A 90 x 92 mm computer sits above a power board of the same outline on four columns of M3 standoffs, at 78 x 68 mm. Each column is two standoffs of 10 mm, and where they meet, something must tie the columns together. It must not reach beyond the boards. From the centre of the pattern, the power board's supply plug rises at (−35, −18) and needs 24 x 22 mm kept free. Air should pass between the boards, since the computer gives off 10 W. It weighs 140 g, so the load is small. Yearly need: 200.

The job is to hold four points in place at one height, which a flat frame does. I cut it by laser from 1.5 mm 5052-H32, to the boards' own outline of 90 x 92, with four 3.4 mm holes that the standoffs' M3 studs pass through. The upper standoffs clamp it, so it needs no fasteners of its own.

The middle is open, 60 x 62 mm with rounded corners, and lets air reach the computer's underside. What remains is a rim 15 mm wide.

The supply plug's room cuts right through the rim on one side. The frame is then a C, and the two columns beside the gap are tied only the long way round. For 140 g that is enough, and the plug can go in from the edge with the stack assembled.

CAD program (build123d, mm):

```python
"""Computer plate."""

from build123d import *

SIDES = (1, -1)
CLEARANCE = {2.5: 2.9, 3: 3.4, 4: 4.5, 5: 5.5, 6: 6.6, 8: 9}
SKIN_T = 1.5
STACK = (90, 92)
STACK_HOLES = (78, 68)
DECK_SOCKETS = {"chassis": (-35, -18), "computer": (-20, 36), "hub": (4, -36), "servo": (-23, -36), "fan": (-37, 14)}


def grid(size, centre=(0, 0)):
    """The four corners of a hole pattern."""
    return [(centre[0] + i * size[0] / 2, centre[1] + j * size[1] / 2) for i in SIDES for j in SIDES]


def drill(plane, points, diameter, depth):
    """Holes from a plane into the piece that is being built."""
    tool = Solid.make_cylinder(diameter / 2, depth, Plane((0, 0, -depth)))
    add([plane.location * Pos(*p) * tool for p in points], mode=Mode.SUBTRACT)


def level(z):
    return Plane.XY.offset(z)


with BuildPart() as plate:
    with BuildSketch():
        RectangleRounded(*STACK, 3)
        RectangleRounded(STACK[0] - 30, STACK[1] - 30, 6, mode=Mode.SUBTRACT)
        with Locations(DECK_SOCKETS["chassis"]):  # room for the supply plug below
            Rectangle(24, 22, mode=Mode.SUBTRACT)
    extrude(amount=SKIN_T)
    drill(level(SKIN_T), grid(STACK_HOLES), CLEARANCE[3], SKIN_T)

result = plate.part
```
